- Joins a satellite to the front of its rocket motor. Heights count from the motor's face.
- Motor: eight M6 on a 120 mm circle, a pilot bore of 80 mm, 4 mm deep, and a 5 mm dowel at 60 mm radius, 22.5°. The boss is 150 mm across.
- Satellite: its ring lands at 50 mm height, with a 216 mm recess 3.5 mm deep. A clamp band grips both lips: 240 mm across, 3 mm at the rim, 20° flanks, 112 mm root radius.
- A shelf with a 151 mm hole hangs at 25 mm height on four M5 at 92 mm radius.
- A 44 mm spring pushes on the axis with 232 N, seated at 11 mm height round an M8 bolt.
- Three 5 mm pins stand 10 mm above the joint: at 100.5 mm radius, 135°, and at 80 mm, 45° and 225°.
- The satellite presses with 6 kN at launch.
- Yearly need: one.

Both joints are round and share one axis, so the adapter is turned from a 6061 billet, motor side first. The holes follow, with those for the pins reamed in a jig.

It is a stepped cup. An 11 mm floor takes the motor screws and the spring, a 5 mm wall rises from it, and an 11 mm flange carries the lip. The motor screws sit inside the cup in 6.6 mm holes, where a key reaches them from above.

The lip stands about 41 mm outside the wall. 6 kN × 41.5 mm spread round the wall is 547 N mm per mm. If the 5 mm wall took all of that, it would see 6 × 547 / 5² = 131 MPa, about half of the alloy's yield.

A spigot with 0.08 mm of radial play centres the satellite.

The part in CadQuery (millimetres):

```python
"""Adapter. Z counts from the joint with the satellite, 50 mm above the motor's face."""

from math import cos, radians, sin, tan
import cadquery as cq

QUARTERS = (0, 90, 180, 270)  # shelf screws
CORNERS = tuple(range(0, 360, 45))
PIN_PRESS = 0.02
PIN_LEAD = 0.3  # chamfer at the mouth
BOSS_R, BOSS_TOP, BOSS_BOLT_R = 75, -50, 60
BOSS_PILOT_R = 40
BOSS_PILOT_H = 3
BOSS_DOWEL_AZIMUTH = 22.5
LIP_R, LIP_RIM, LIP_FLANK, LIP_ROOT_R = 120, 3, 20, 112
SPIGOT_R, SPIGOT_H, SPIGOT_PLAY = 108, 3, 0.08
ADAPTER_FLOOR, ADAPTER_LEDGE, ADAPTER_BORE_R = -39, -14, 70
SHELF_TOP = -25
SHELF_BOLT_R = 92
KEY_R = 100.5
KEY_AZIMUTH = 135
KEY_D = 5
SWITCH_R = 80
SWITCH_AZIMUTHS = (45, 225)


def polar(r, azimuth):
    return (r * cos(radians(azimuth)), r * sin(radians(azimuth)))


def pressed(body, places, z, d):
    """Through holes that grip dowels of diameter d, with their mouths facing down at z."""
    underside = cq.Workplane(cq.Plane(origin=(0, 0, z), xDir=(1, 0, 0), normal=(0, 0, -1)))
    bore = d - PIN_PRESS
    return (
        body.copyWorkplane(underside)
        .pushPoints([(x, -y) for x, y in places])  # y is reversed when seen from below
        .cskHole(bore, bore + 2 * PIN_LEAD, 90)
    )


def lip_height(r):
    """Thickness of a separation lip."""
    return LIP_RIM + (LIP_R - r) * tan(radians(LIP_FLANK))


PILOT_R, PILOT_END = BOSS_PILOT_R - 0.04, BOSS_TOP - BOSS_PILOT_H
ADAPTER_PROFILE = [
    (0, PILOT_END), (PILOT_R - 0.8, PILOT_END), (PILOT_R, PILOT_END + 0.8), (PILOT_R, BOSS_TOP),
    (BOSS_R, BOSS_TOP), (BOSS_R, SHELF_TOP), (LIP_ROOT_R, SHELF_TOP), (LIP_ROOT_R, -lip_height(LIP_ROOT_R)), (LIP_R, -LIP_RIM), (LIP_R, 0),
    (SPIGOT_R - SPIGOT_PLAY, 0), (SPIGOT_R - SPIGOT_PLAY, SPIGOT_H - 0.8), (SPIGOT_R - SPIGOT_PLAY - 0.8, SPIGOT_H), (SPIGOT_R - 4, SPIGOT_H),
    (SPIGOT_R - 4, ADAPTER_LEDGE), (ADAPTER_BORE_R, ADAPTER_LEDGE), (ADAPTER_BORE_R, ADAPTER_FLOOR), (0, ADAPTER_FLOOR)]
SHELF_BOLT_AZIMUTHS = QUARTERS
KEY_PLACES = [polar(KEY_R, KEY_AZIMUTH), *[polar(SWITCH_R, a) for a in SWITCH_AZIMUTHS]]


def make_adapter():
    adapter = (
        cq.Workplane("XZ")
        .polyline(ADAPTER_PROFILE).close()
        .revolve(360, (0, 0), (0, 1))
    )
    joint = cq.Workplane("XY")
    adapter = (
        adapter.copyWorkplane(joint)
        .pushPoints([polar(BOSS_BOLT_R, a) for a in CORNERS])
        .hole(6.6)
    )
    adapter = (
        adapter.copyWorkplane(joint)
        .pushPoints([polar(SHELF_BOLT_R, a) for a in SHELF_BOLT_AZIMUTHS])
        .hole(5)
    )
    adapter = adapter.copyWorkplane(joint).pushPoints([(0, 0)]).hole(8)
    adapter = pressed(adapter, KEY_PLACES, SHELF_TOP, KEY_D)
    return pressed(adapter, [polar(BOSS_BOLT_R, BOSS_DOWEL_AZIMUTH)], BOSS_TOP, KEY_D)


result = make_adapter()
```
